Two cabinet doors meet in the middle of the front. Each needs an upright at its free edge by which a hand opens it.

- The door is 1,530 mm tall, and its middle is about 1 m above the floor.
- Measure from the edge beside the door's panel and from the rear face. The panel's glued tongue is 8 mm thick and 10 long, with its front face at 23.5 mm.
- The line between the doors is at 74.5 mm. The uprights may swell and must never touch.
- Neighbouring boards reach 31.5 mm forward, and this piece should not lie below them.
- Steel catch plates sit on the rear face at 36 mm, 733.5 mm above and below the middle. Each takes two 3 × 16 screws, 23 mm apart, through 1.5 mm of steel.
- Opening takes 30 N. Nothing may stand out in front, because hallways are narrow.
- 600 a year, half for left doors and half for right, in stained oak to match.

With nothing allowed in front, the grip has to go into the wood. I use solid oak, 72 mm wide and 32 thick, which leaves 2.5 mm to the meeting line for swelling.

The pull is a slot 130 × 28 mm and 24 deep, undercut by 8 mm behind a 6 mm lip. That gives fingers 18 mm of room and leaves 8 mm of wood at the back. With 30 N over 60 mm of lip, the bending stress is 30 × 8 / (60 × 6² / 6) = 0.7 MPa, low even across the grain. The undercut stops 7 mm from the panel groove and 10 mm from the free edge.

The slot's rim is eased by 2 mm for the fingers, and the front edges are rounded to 6 mm. Everything is symmetrical about mid-height, so one piece turned end for end serves either door.

The part in FreeCAD (millimetres):

```python
"""Pull stile."""

import FreeCAD as App
import Part
from FreeCAD import Vector

SIDE_H = 1530
PLANK_R, EASE = 6, 2  # rounding of the planks, and of the other arrises
TONGUE_T = 8
GROOVE_DEPTH = 11
PLAY = 0.2
SHELF_T = 25
DOOR_T = 32
DOOR_PANEL_T = 15
PULL_STILE_W = 72
PULL_L, PULL_W, PULL_DEPTH, PULL_LIP, PULL_UNDERCUT, PULL_FROM_EDGE = 130, 28, 24, 6, 8, 32
CATCH_H = 13
STRIKE_T = 1.5
STRIKE_SCREWS = 23
STRIKE_SCREW = (3, 16)
PILOT = {2.9: 2, 3: 2, 3.5: 2.5, 4: 2.8, 4.2: 3}  # drill for each screw
TIP_ROOM = 1
HANDS = (-1, 1)  # a catch plate's two screws, to either side of its middle
DOOR_PANEL_FACE = (DOOR_T + DOOR_PANEL_T) / 2
STRIKES = [end * (SIDE_H / 2 - SHELF_T - CATCH_H / 2) for end in (-1, 1)]


def pilot(points, screw, grip):
    """Pilot holes, up from the back, for screws that first pass through a piece of this grip."""
    depth = screw[1] - grip + TIP_ROOM
    return [Part.makeCylinder(PILOT[screw[0]] / 2, depth, Vector(x, y, 0)) for x, y in points]


def groove(y, panel_face):
    return Part.makeBox(
        SIDE_H, 2 * GROOVE_DEPTH, TONGUE_T + PLAY,
        Vector(-SIDE_H / 2, y - GROOVE_DEPTH, panel_face - TONGUE_T - PLAY),
    )


def edges_at(shape, z):
    return [e for e in shape.Edges if all(abs(v.Z - z) < 1e-4 for v in e.Vertexes)]


def stile(width):
    body = Part.makeBox(SIDE_H, width, DOOR_T, Vector(-SIDE_H / 2, 0, 0))
    body = body.makeFillet(PLANK_R, edges_at(body, DOOR_T))
    return body.makeFillet(EASE, edges_at(body, 0))


def slot(length, width, height, centre):
    r = width / 2
    x = length / 2 - r
    wire = Part.Wire([
        Part.LineSegment(Vector(-x, -r, 0), Vector(x, -r, 0)).toShape(),
        Part.Arc(Vector(x, -r, 0), Vector(x + r, 0, 0), Vector(x, r, 0)).toShape(),
        Part.LineSegment(Vector(x, r, 0), Vector(-x, r, 0)).toShape(),
        Part.Arc(Vector(-x, r, 0), Vector(-x - r, 0, 0), Vector(-x, -r, 0)).toShape(),
    ])
    return Part.Face(wire).extrude(Vector(0, 0, height)).translated(centre)


pull_y = PULL_STILE_W - PULL_FROM_EDGE
floor = Vector(0, pull_y, DOOR_T - PULL_DEPTH)
opening = slot(PULL_L, PULL_W, PULL_DEPTH, floor)
undercut = slot(PULL_L + 2 * PULL_UNDERCUT, PULL_W + 2 * PULL_UNDERCUT, PULL_DEPTH - PULL_LIP, floor)
rim = App.BoundBox(
    -PULL_L / 2 - 1, pull_y - PULL_W / 2 - 1, DOOR_T - 1,
    PULL_L / 2 + 1, pull_y + PULL_W / 2 + 1, DOOR_T + 1,
)
strike_holes = [(x, (PULL_STILE_W + s * STRIKE_SCREWS) / 2) for x in STRIKES for s in HANDS]

result = stile(PULL_STILE_W).cut(groove(0, DOOR_PANEL_FACE)).cut(opening)
result = result.makeFillet(EASE, [e for e in result.Edges if rim.isInside(e.CenterOfMass)])
result = result.cut(undercut).cut(pilot(strike_holes, STRIKE_SCREW, STRIKE_T))
Part.show(result)
```
